- The bearing on top of a garden stake, in which a weather-vane airplane turns.
- Datum: the upper end of the stake's tube, z = 0. The 304 tube is 8 mm outside; its bore is 7.1 mm for 10 mm down, then 7 mm.
- A 3.9 mm stainless pin comes down on the axis, tapers to 2.4 mm over its last 1.2 mm and ends in a crowned tip at z = −22.5. It bears 3 N of weight, and gusts tip it with up to 340 N mm.
- The airplane's keel passes over at z = +3.
- Two hooks on the airplane turn with it. Their upper edges lie at z = −0.7, their tips 4.7 mm and their legs 6.7 mm from the axis. They must catch on this part when the airplane is pulled up with 20 N.
- Rain gets in and must drain. Yearly need: 3,000.

The pin is stainless, so I choose brass C360, which doesn't gall against it and turns easily. The part is a blind cup with a flange.

The flange, 12 mm across and 1.5 mm thick, rests on the tube's end. The hooks reach 1.3 mm under it, and the keel clears it by 1.5 mm.

Only an 8 mm land below the flange is pressed in: 7.15 mm in the 7.1 mm bore, with a 1 mm lead-in. Further down, the body is 6.4 mm and touches nothing, so it can't distort the bore.

The bore is 4 mm, for 0.1 mm of play, and 24 mm deep, which keeps the side forces from tipping near 340 / 22.8 = 15 N. Its last 0.5 mm stays at the drill's 3.8 mm, where the pin is already tapered. The floor is 2 mm thick, with a 1.2 mm drain set 1.2 mm off the axis, beside the point where the crown bears.

The part in OpenSCAD (millimetres):

```openscad
// Bush. A blind cup; the flange stands on z = 0, the end of the upper tube.

$fn = 96;

WING_Z = 603;  // top of the wing root over the stake's tip; heights on the fuselage count from it
STAKE_L = 585;
CHAMFER = 0.3;
BUSH_BORE = 4;
BUSH_SEAT = 7.1;
FLANGE_D = 12;
BUSH_FLANGE = 1.5;
// only the land under the flange is pressed into the reamed tube
BUSH_D = BUSH_SEAT + 0.05;
LAND_L = 8;
LEAD_L = 1;
BODY_D = 6.4;
PIN_L = 36;
PIN_TOP = -4.5;
PIN_Z = WING_Z + PIN_TOP - PIN_L;
BORE_L = STAKE_L + BUSH_FLANGE - PIN_Z;
// the cup drains through its floor, beside the crown
FLOOR_T = 2;
DRILLED_D = BUSH_BORE - 0.2;
UNREAMED_L = 0.5;
WEEP_D = 1.2;
WEEP_AT = 1.2;
BUSH_L = BORE_L + FLOOR_T;

floor = BUSH_FLANGE - BORE_L;
bottom = BUSH_FLANGE - BUSH_L;
eps = 0.01;

module bush() {
    rotate_extrude()
        polygon([
            // outside, from the bottom up
            [0, bottom],
            [BODY_D / 2 - CHAMFER, bottom],
            [BODY_D / 2, bottom + CHAMFER],
            [BODY_D / 2, -LAND_L - LEAD_L],
            [BUSH_D / 2, -LAND_L],
            [BUSH_D / 2, 0],
            [FLANGE_D / 2, 0],
            [FLANGE_D / 2, BUSH_FLANGE - CHAMFER],
            [FLANGE_D / 2 - CHAMFER, BUSH_FLANGE],
            // bore, from the top down
            [BUSH_BORE / 2 + CHAMFER, BUSH_FLANGE],
            [BUSH_BORE / 2, BUSH_FLANGE - CHAMFER],
            [BUSH_BORE / 2, floor + UNREAMED_L],
            [DRILLED_D / 2, floor + UNREAMED_L],
            [DRILLED_D / 2, floor],
            [0, floor]
        ]);
}

module weep() {
    translate([0, WEEP_AT, bottom - eps])
        cylinder(d = WEEP_D, h = FLOOR_T + 2 * eps);
}

difference() {
    bush();
    weep();
}
```
